The customer's mark is a small wing with end plates over the quadcopter's tail. It is mostly for looks, but it has to survive handling.

Set your datum on the deck's top face, midway between the two tail standoffs; y points aft. M3 screws with 9.5 mm washers go down into these standoffs at x ±21. The deck ends at y 8.

Two video aerials rise behind the wing. Their 4.4 mm stems lean aft and outward and pass roughly (±20, 32) at 30 mm height. Don't touch them.

The rear propellers, 267 mm across, turn about (±186, -13). Their hubs reach 4 mm above the deck. Anything over the discs must stay at least 10 mm above that.

Keep the span under 145 mm and the whole under 40 mm high. Expect a 30 N knock on a tip. 50 a year.

Thin, curved and likely to be grabbed: sintered PA12 gives the shape without a mould and bends before it breaks.

A 3 mm foot spreads over both screws. Two posts, 4 mm thick at x ±14, lean aft and carry the wing about 28 mm above the deck. They stand just inside the screws, so a driver reaches those straight from above. A low fin with a 2.5 mm eye stands between them.

The wing is thickest in the middle, where a tip knock bends it most, and thins toward the tips. I estimate 27 MPa at 30 N, and more at the washers' edges, both to be tested. Its trailing edge stops at y 29, only about 1 mm ahead of the aerial stems, so a hard knock may make them touch.

With end plates the span is 131 mm. The plates overlap the propeller discs by about 12 mm, but start 18 mm above the deck, 14 mm over the hubs. Blade flex at full thrust still has to be checked.

The model, in FreeCAD:

```python
"""Spoiler."""

import math

import FreeCAD as App
import Part
from FreeCAD import Vector

M3_CLEAR = 3.4
TAIL_X = 21
FOOT_T = 3
WING_SPAN, WING_Z, WING_DROOP, WING_POST_X = 128, 28, 2.5, 14
WING_SECTION = [(5, 0.2, 0.7), (11, -1.2, 8), (29, 1.2, 0.6), (29, 3, 0.6), (11, 2.8, 8), (5, 2, 0.7)]
WING_THICKNESS = (0.8, 1.25, 1.45, 1.25, 0.8)  # times the section, from tip to tip
END_PLATE = [(0, 27, 0.8), (2, 18, 0.8), (33, 27.5, 0.8), (32, 33, 0.8)]
FIN_EYE, FIN_EYE_Z = 2.5, 9.5


def rounded(corners):
    """A polygon from (x, y) or (x, y, corner radius)."""
    points = [Vector(c[0], c[1], 0) for c in corners]
    bends = []
    for i, corner in enumerate(corners):
        point = points[i]
        radius = corner[2] if len(corner) > 2 else 0
        if not radius:
            bends.append((point,))
            continue
        back = (points[i - 1] - point).normalize()
        ahead = (points[(i + 1) % len(points)] - point).normalize()
        half_angle = back.getAngle(ahead) / 2
        length = radius / math.tan(half_angle)
        middle = (back + ahead).normalize() * (radius / math.sin(half_angle) - radius)
        bends.append((point + back * length, point + middle, point + ahead * length))
    edges = []
    for bend, following in zip(bends, bends[1:] + bends[:1]):
        if len(bend) == 3:
            edges.append(Part.Arc(*bend).toShape())
        edges.append(Part.LineSegment(bend[-1], following[0]).toShape())
    return Part.Wire(edges)


def both_sides(half):
    """The outline whose half at +x is given."""
    return rounded(half + [(-c[0], *c[1:]) for c in reversed(half) if c[0]])


def upright(outline, x, z=0):
    """The outline stood up across the span at x, its x along y and its y along z."""
    place = App.Placement(Vector(x, 0, z), App.Rotation(Vector(1, 1, 1), 120))
    return outline.transformed(place.toMatrix())


tip = WING_SPAN / 2

foot = Part.Face(both_sides([(12, 3, 3), (14, -7, 5), (TAIL_X + 7, -7, 6.5), (TAIL_X + 7, 8, 5)])).extrude(Vector(0, 0, FOOT_T))
foot = foot.makeChamfer(0.6, [e for e in foot.Edges if e.BoundBox.ZMin > FOOT_T - 0.01])

fin_outline = both_sides([(13, FOOT_T - 1), (13, FOOT_T), (3, 7), (3, 14.5, 1.5)])
fin_place = App.Placement(Vector(0, 8, 0), App.Rotation(Vector(1, 0, 0), 90))
fin = Part.Face(fin_outline.transformed(fin_place.toMatrix())).extrude(Vector(0, -4.4, 0))
fin = fin.cut(Part.makeCylinder(FIN_EYE / 2, 10, Vector(0, 0, FIN_EYE_Z), Vector(0, 1, 0)))

parts = [fin]
for side in (1, -1):
    post = rounded([(-3, 0), (8, 0), (9, FOOT_T), (19, WING_Z + 1.5), (10, WING_Z + 1), (-3, FOOT_T)])
    parts.append(Part.Face(upright(post, side * WING_POST_X - 2)).extrude(Vector(4, 0, 0)))

sections = [upright(rounded([(y, z * times, r * min(times, 1)) for y, z, r in WING_SECTION]),
                    k * tip / 2, WING_Z - WING_DROOP * (k / 2) ** 2)
            for k, times in enumerate(WING_THICKNESS, -2)]
parts.append(Part.makeLoft(sections, True, False, False, 8))

for side in (1, -1):
    parts.append(Part.Face(upright(rounded(END_PLATE), side * (tip + 0.5) - 1)).extrude(Vector(2, 0, 0)))

spoiler = foot.multiFuse(parts).removeSplitter()
for x in (-TAIL_X, TAIL_X):
    spoiler = spoiler.cut(Part.makeCylinder(M3_CLEAR / 2, FOOT_T + 2, Vector(x, 0, -1)))

result = spoiler
Part.show(result)
```
